Job: hold the lower ends of the two upright shafts on which a delivery robot's sprung drive wheel slides. The wheel unit is assembled on a bench and pushed into the robot from the side.

Datum: midway between the shafts, z up from the floor plate.

1. Shafts: 12 mm, at y ±50, lower ends at z 7.5 and tapped M6.
2. Floor plate: supports the part beyond y -62 and +82; open between.
3. Two fixed blocks stop the unit, their faces 16 mm inboard of the shafts, with M5 threads at y ±92, z 6.
4. Wheel carrier at its lowest: a belly 50 mm long at z 5, rising at 45 degrees to z 14. Beyond it the underside lands on 2 mm pads at y ±71.
5. Level load from the wheel: up to 300 N, along or across, shared by both shafts. The wheel's spring also pushes the unit's upper end up, with as much as 195 N; the shafts pass on to this part whatever the upper end's own screws do not hold.
6. Street dirt and crumbs fall in from above.
7. Quantity: 2,000 a year.

Shafts and pads lie in one line, with the blocks close beside it, so a flat bar does the job: 6061-T6 aluminium, 32 x 12 mm, 200 mm long. Its 12 mm height puts the pads' tops at z 14, and its half width of 16 mm meets the blocks.

Each shaft stands in a seat of 12.1 mm, 4.5 mm deep, and is drawn down by a countersunk M6 screw from below. The 0.5 mm chamfers of seat and shaft leave 3.5 mm of that depth to bear, so at 150 N a shaft the seat takes 150 / (12 x 3.5) = 3.6 MPa. The M5 screws cross the full width in 5.8 mm holes, so that the finished unit finds its threads.

The carrier's belly needs room, so I mill the top down to 4 mm between y ±37, which leaves 1 mm under it. Two windows of 18 x 24 mm there let dirt drop out. The two 7 mm strips beside them still carry the sideways bending: 150 x 42 = 6,300 N mm over 561 mm³, or 11 MPa. Upward they are far weaker: if the upper end's screws held nothing, the spring would bend them with 195 / 2 x 42 = 4,095 N mm over 2 x 7 x 4² / 6 = 37 mm³, or 110 MPa. 6061-T6 yields at about 240 MPa, so they hold that too.

The part in build123d (millimetres):

```python
"""Slide foot."""

import math
from build123d import *

FLOOR_Z = 33
FLOOR_T = 6
FLOOR_TOP = FLOOR_Z + FLOOR_T
SLIDE_W = 32
SHAFT_Y = 50
SHAFT_D = 12
SHAFT_SEAT = 4.5
SHAFT_PLAY = 0.1
BAR_T = 12
FOOT_HALF = 100
FOOT_DIP_HALF = 37
FOOT_DIP = 8
FOOT_WINDOW, FOOT_WINDOWS = (18, 24, 6), [(0, y) for y in (-15, 15)]  # dirt falls through these
FOOT_SCREW_Y = 92
MODULE_HOLE = 5.8
LEAD_IN = 0.5  # chamfer of bores and shaft ends
CLEAR = {3: 3.4, 4: 4.5, 5: 5.5, 6: 6.6, 8: 9}  # ISO 273 clearance holes
BASE = (Align.CENTER, Align.CENTER, Align.MIN)
SIDES = (-1, 1)


def sin(degrees):
    return math.sin(math.radians(degrees))


def tan(degrees):
    return math.tan(math.radians(degrees))


def outline(points, radii=0):
    """A closed wire through the points, its corners rounded."""
    corners = [Vector(*p) for p in points]
    radii = radii if isinstance(radii, list) else [radii] * len(corners)
    turns = []
    for k, (corner, radius) in enumerate(zip(corners, radii)):
        back, on = (corners[k - 1] - corner).normalized(), (corners[(k + 1) % len(corners)] - corner).normalized()
        half = back.get_angle(on) / 2
        reach = radius / tan(half)
        turns.append((corner + back * reach, corner + (back + on).normalized() * (radius / sin(half) - radius), corner + on * reach))
    edges = []
    for k, turn in enumerate(turns):
        edges += [Edge.make_three_point_arc(*turn)] if radii[k] else []
        following = turns[(k + 1) % len(turns)][0]
        edges += [Edge.make_line(turn[2], following)] if (following - turn[2]).length > 1e-6 else []
    return Wire(edges)


def prism(plane, points, start, end, radii=0):
    """A rounded outline on a plane, extruded along that plane's normal."""
    return Solid.extrude(plane.offset(start) * Face(outline(points, radii)), plane.z_dir * (end - start))


def oblong(x0, x1, y0, y1):
    return [(x0, y0), (x1, y0), (x1, y1), (x0, y1)]


def block(x, y, z):
    return prism(Plane.XY, oblong(*sorted(x), *sorted(y)), *sorted(z))


def holes(plane, points, d, depth):
    """Plain holes into the piece being built; tapped ones have their thread's major diameter."""
    with Locations(plane), Locations(*points):
        Hole(d / 2, depth)


def countersunk(plane, points, size, depth, clear=CLEAR):
    """Holes for ISO 10642 screws, whose heads are 2.24 d across."""
    with Locations(plane), Locations(*points):
        CounterSinkHole(clear[size] / 2, 1.12 * size, depth, counter_sink_angle=90)


def mouths(piece, d):
    """The rims of a piece's bores of that diameter."""
    return piece.edges().filter_by(GeomType.CIRCLE).filter_by(lambda edge: abs(2 * edge.radius - d) < 0.01)


def about(centre, points):
    return [(centre[0] + x, centre[1] + y) for x, y in points]


def paired(x, y, points=((0, 0),)):
    """A pattern about (x, y), on the left and on the right."""
    return [point for side in SIDES for point in about((side * x, y), points)]


def underside(z):
    """A plane that looks down, with y kept and x reversed."""
    return Plane(origin=(0, 0, z), x_dir=(-1, 0, 0), z_dir=(0, 0, -1))


def level(z):
    return Plane.XY.offset(z)


FOOT_SCREW_Z = FLOOR_TOP + BAR_T / 2
SHAFTS = [(0, end * SHAFT_Y) for end in SIDES]


def slide_bar(half):
    """A bar that holds the ends of both shafts, their seats upward."""
    with BuildPart() as bar:
        Box(SLIDE_W, 2 * half, BAR_T, align=BASE)
        holes(level(BAR_T), SHAFTS, SHAFT_D + SHAFT_PLAY, SHAFT_SEAT)
        chamfer(mouths(bar, SHAFT_D + SHAFT_PLAY).group_by(Axis.Z)[-1], LEAD_IN)
        countersunk(underside(0), SHAFTS, 6, BAR_T)
    return bar.part


with BuildPart() as foot:
    add(slide_bar(FOOT_HALF))
    add(block((-SLIDE_W, SLIDE_W), (-FOOT_DIP_HALF, FOOT_DIP_HALF), (BAR_T - FOOT_DIP, BAR_T)), mode=Mode.SUBTRACT)  # the carrier's belly sinks into this
    with BuildSketch(), Locations(*FOOT_WINDOWS):
        RectangleRounded(*FOOT_WINDOW)
    extrude(amount=BAR_T, mode=Mode.SUBTRACT)
    holes(Plane.YZ, paired(FOOT_SCREW_Y, FOOT_SCREW_Z - FLOOR_TOP), MODULE_HOLE, SLIDE_W)

result = foot.part
```
